- Passes the driver's steering effort from a tiller into an upright steering spindle.
- Datum: axis of the M10 cross bolt that pins tiller and spindle together. The spindle's hole is 10.2 mm.
- Spindle: 39.94 mm up to a shoulder 18 mm above the bolt; above that a 20 mm neck.
- On the shoulder stands a coil spring, 38 mm outside, which needs guiding at its foot. It presses on a fixed shelf about 60 mm above the bolt.
- Below: the top of a fixed column, 42 mm under the bolt. Spindle and tiller must be free to drop 4 mm, no further.
- Tiller: two upright plates, 60 mm apart inside, 68 mm high, centred on the bolt.
- Effort: 250 N at 0.54 m.
- Outdoors. 150 off yearly.

A plain sleeve can do three jobs here if its length is right. It is 76 mm long, centred on the bolt. Its lower end then stands 4 mm above the column, which is just the drop allowed, and lands there as a stop. Its upper end reaches 20 mm past the spindle's shoulder and makes a cup round the spring's foot, with 1 mm of room. Without a drain, rain would stand in this cup up to 20 mm deep, rust the joint and, in frost, grip the spring's lower coils. So a 6 mm hole runs through both walls, square to the bolt and 20 mm above it, where the tiller's plates leave it open. Its lower edge is 1 mm under the shoulder, so that the groove at the shoulder's chamfer drains too.

The outside is 60 mm, so that the tiller's plates touch it on both sides and can be welded. The bore is 40 mm, chamfered 0.5 mm at each end.

Steering gives 250 N × 0.54 m = 135 N·m. At the bore that is 135 / 0.040 = 3.4 kN on each side of the bolt, and over the 10 mm wall 34 MPa of bearing pressure. S355 is ample and welds easily. I turn it from bar or thick tube, with the bore 1 mm small at first: the spindle has only 0.06 mm of room in it, and the plates' welds can pull it by more than that. After welding I bore it to 40 mm and drill the 10.2 mm cross hole through plates and sleeve together. The drain is drilled before welding, so that the boring takes off its burrs. Paint stays out of the bore.

The model, in CadQuery:

```python
"""Tiller hub."""

import cadquery as cq

SPINDLE_D = 40
TILLER_HUB_D = 60
TILLER_HUB_L = 76

# A round sleeve about its middle.
hub = (
    cq.Workplane("XY")
    .circle(TILLER_HUB_D / 2)
    .circle(SPINDLE_D / 2)
    .extrude(TILLER_HUB_L / 2, both=True)
    .faces("|Z")
    .edges(cq.selectors.RadiusNthSelector(0))
    .chamfer(0.5)
)

# Holes right through.
cross_hole = cq.Workplane("YZ").circle(10.2 / 2).extrude(TILLER_HUB_D, both=True)
drain = (  # drains the cup round the spring's foot
    cq.Workplane("XZ", origin=(0, 0, 20)).circle(6 / 2).extrude(TILLER_HUB_D, both=True)
)

result = hub.cut(cross_hole).cut(drain)
```
